This sleeve of a 60 mm square servo motor holds the stator, sheds its heat at up to 85 °C and joins two end shields; we need 10,000 a year. From the front face (z = 0, y up, x right seen from the rear), a 55.36 mm spigot enters 5 mm, the 56.09 mm stator fills z = 18 to 46, put in from the rear and guided by a 2 mm pin at x = 7.2, z = 38.5, and a 55.96 mm spigot closes z = 93.5; M3 screws enter both ends at (-26.5, 16) and every 90°, and M2.5 screws the rear at the mirrored points. M5 heads, 8.5 mm wide, pass the corners on a 70 mm circle, while on top (y = 30) sit covers centred at z = 41.5 and 74.5 with M2 screws at ±12.3 by ±8.9, wire openings 11.5 x 9.5, 9.5 x 7.5 and 10.5 x 8 at z = 46.9, 68.5 and 79.75, and an M2.5 earth screw at x = -9, z = 39.8.

The section is the same from end to end and the wall must be thin, so I extrude it in 6063-T6: no draft, and good heat flow. A 56 mm bore leaves 2 mm at the flat sides. The corners are cut back to 20 mm from the axis with R5 inside, which clears the M5 heads by 0.4 mm.

The bore steps from 55.4 to 56 mm at z = 18, and the stator stops on that shoulder. It is 0.09 mm larger than its seat. Heating the housing by 150 °C opens the bore by 0.19 mm, so the stator drops in. Cold, the wall carries about 0.09 / 56 × 70,000 = 110 MPa.

The end screws sit beside the corners, where the metal between thread and bore narrows to 1.1 mm at the rear mouth. The M2 holes on top are blind, so they open no leak into the motor. A shallow milled pad gives the earth screw bare metal.

CAD program (CadQuery, mm):

```python
"""Housing, built with z = 0 at its front face. A station (..._AT) is a distance rearward from the motor's mounting face, which lies FLANGE_T ahead of that."""

import math
import cadquery as cq

FRAME = 60
FLANGE_T = 7.5
HOUSING_END_AT = 101
FLUTE_WALL, FLUTE_R, FLUTE_EDGE_R = 20, 5, 2
HOUSING_L = HOUSING_END_AT - FLANGE_T
TIE_X, TIE_Y = -26.5, 16  # one of four frame screws, set as a pinwheel
PITCH = {2: 0.4, 2.5: 0.45, 3: 0.5, 4: 0.7}
FRONT_REGISTER_D, STATOR_BORE_D = 55.4, 56
SPIGOT_L = 5
STACK_AT = 25.5
DOWEL_D = 2
DOWEL_X = 7.2
DOWEL_AT = 46
BRAKE_L = 19.5
BRAKE_BACK_AT = HOUSING_END_AT - SPIGOT_L
BRAKE_AT = BRAKE_BACK_AT - BRAKE_L
LEAD_SLOT_DEPTH = 13
BRAKE_SOCKET_L = 4.5
BRAKE_SOCKET_AT = BRAKE_AT + LEAD_SLOT_DEPTH - BRAKE_SOCKET_L / 2
POWER_COVER_AT, BRAKE_COVER_AT = 49, 82
LEAD_SCREW_X = 12.3
LEAD_SCREW_Y = 8.9
LEAD_TAP_L, LEAD_DRILL_L = 3.1, 3.7  # blind, as they lie outside the gaskets
WINDOWS = [(54.4, 11.5, 9.5), (76, 9.5, 7.5), (BRAKE_SOCKET_AT, 10.5, 8)]  # station, width and length of the wire ways
WINDOW_R = 3
EARTH_X, EARTH_AT = 9, 47.3
EARTH_PAD_AT, EARTH_PAD_W, EARTH_PAD_L, EARTH_PAD_R, EARTH_PAD_DEPTH = 48.7, 6, 8.6, 2.5, 0.15  # milled, and masked from the paint


def slope(degrees):
    return math.tan(math.radians(degrees))


def turned(x, y, degrees):
    c, s = math.cos(math.radians(degrees)), math.sin(math.radians(degrees))
    return x * c - y * s, x * s + y * c


def four_corners(x, y):
    return [(x, y), (-x, y), (-x, -y), (x, -y)]


TIE_SCREWS = [turned(TIE_X, TIE_Y, 90 * k) for k in range(4)]
SHIELD_SCREWS = [(-x, y) for x, y in TIE_SCREWS]  # the rear shield's own
LEAD_SCREWS = four_corners(LEAD_SCREW_X, LEAD_SCREW_Y)
FRONT_TAP_L, REAR_TAP_L, DRILL_EXTRA = 8, 7, 2


def revolved(points):
    """A solid revolved about z, from (radius, z) points."""
    return cq.Workplane("XZ").polyline(points).close().revolve(360, (0, 0), (0, 1))


def tapped_hole(thread, thread_l, drill_l):
    """Cutter for a blind tapped hole that enters at z = 0 toward -z, with its tap drill's point."""
    r, core = thread / 2, (thread - PITCH[thread]) / 2
    return revolved([(0, 0), (r, 0), (r, -thread_l), (core, -thread_l), (core, -drill_l), (0, -drill_l - core * slope(20))])


def fluted_body():
    """The square body with a flute at each corner, which leaves room for the mounting bolts."""

    def at_side(edge):
        c = edge.Center()
        return max(abs(c.x), abs(c.y)) > FRAME / 2 - 0.01

    return (
        cq.Workplane("XY")
        .rect(FRAME, 2 * FLUTE_WALL)
        .extrude(HOUSING_L)
        .union(cq.Workplane("XY").rect(2 * FLUTE_WALL, FRAME).extrude(HOUSING_L))
        .edges("|Z")
        .filter(lambda e: not at_side(e))
        .fillet(FLUTE_R)
        .edges("|Z")
        .filter(at_side)
        .fillet(FLUTE_EDGE_R)
    )


def housing_bore():
    """The bore from the front mouth to the rear mouth: front register, stator shoulder, stator seat and rear register."""
    front, rear, shoulder, ramp = FRONT_REGISTER_D / 2, STATOR_BORE_D / 2, STACK_AT - FLANGE_T, 1
    return [(front + ramp * slope(20), 0), (front, ramp), (front, shoulder), (rear, shoulder),
            (rear, HOUSING_L - ramp), (rear + ramp * slope(20), HOUSING_L)]


def housing_top_holes():
    """The lead cover screws' places on the top face, as (x, z)."""
    return [(x, at + y - FLANGE_T) for at in (POWER_COVER_AT, BRAKE_COVER_AT) for x, y in LEAD_SCREWS]


def top(x, at):
    """A workplane on the top face that looks inward; its y is the housing's z."""
    return cq.Workplane("XZ", origin=(x, FRAME / 2, at - FLANGE_T))


wall = 8
housing = fluted_body().cut(revolved([(0, 0), *housing_bore(), (0, HOUSING_L)]))

front_hole = tapped_hole(3, FRONT_TAP_L, FRONT_TAP_L + DRILL_EXTRA).rotate((0, 0, 0), (1, 0, 0), 180)
for x, y in TIE_SCREWS:
    housing = housing.cut(front_hole.translate((x, y, 0)))
for thread, points in ((3, TIE_SCREWS), (2.5, SHIELD_SCREWS)):
    rear_hole = tapped_hole(thread, REAR_TAP_L, REAR_TAP_L + DRILL_EXTRA)
    for x, y in points:
        housing = housing.cut(rear_hole.translate((x, y, HOUSING_L)))

for at, width, length in WINDOWS:
    housing = housing.cut(top(0, at).rect(width, length).extrude(wall).edges("|Y").fillet(WINDOW_R))
housing = housing.cut(top(-EARTH_X, EARTH_AT).circle(2.5 / 2).extrude(wall))
housing = housing.cut(top(DOWEL_X, DOWEL_AT).circle(DOWEL_D / 2).extrude(wall))

# bare metal under the earth lug
housing = housing.cut(
    top(-EARTH_X, EARTH_PAD_AT)
    .rect(EARTH_PAD_W, EARTH_PAD_L)
    .extrude(EARTH_PAD_DEPTH)
    .edges("|Y")
    .fillet(EARTH_PAD_R)
)

lead_hole = tapped_hole(2, LEAD_TAP_L, LEAD_DRILL_L).rotate((0, 0, 0), (1, 0, 0), -90)
for x, z in housing_top_holes():
    housing = housing.cut(lead_hole.translate((x, FRAME / 2, z)))

result = housing
```
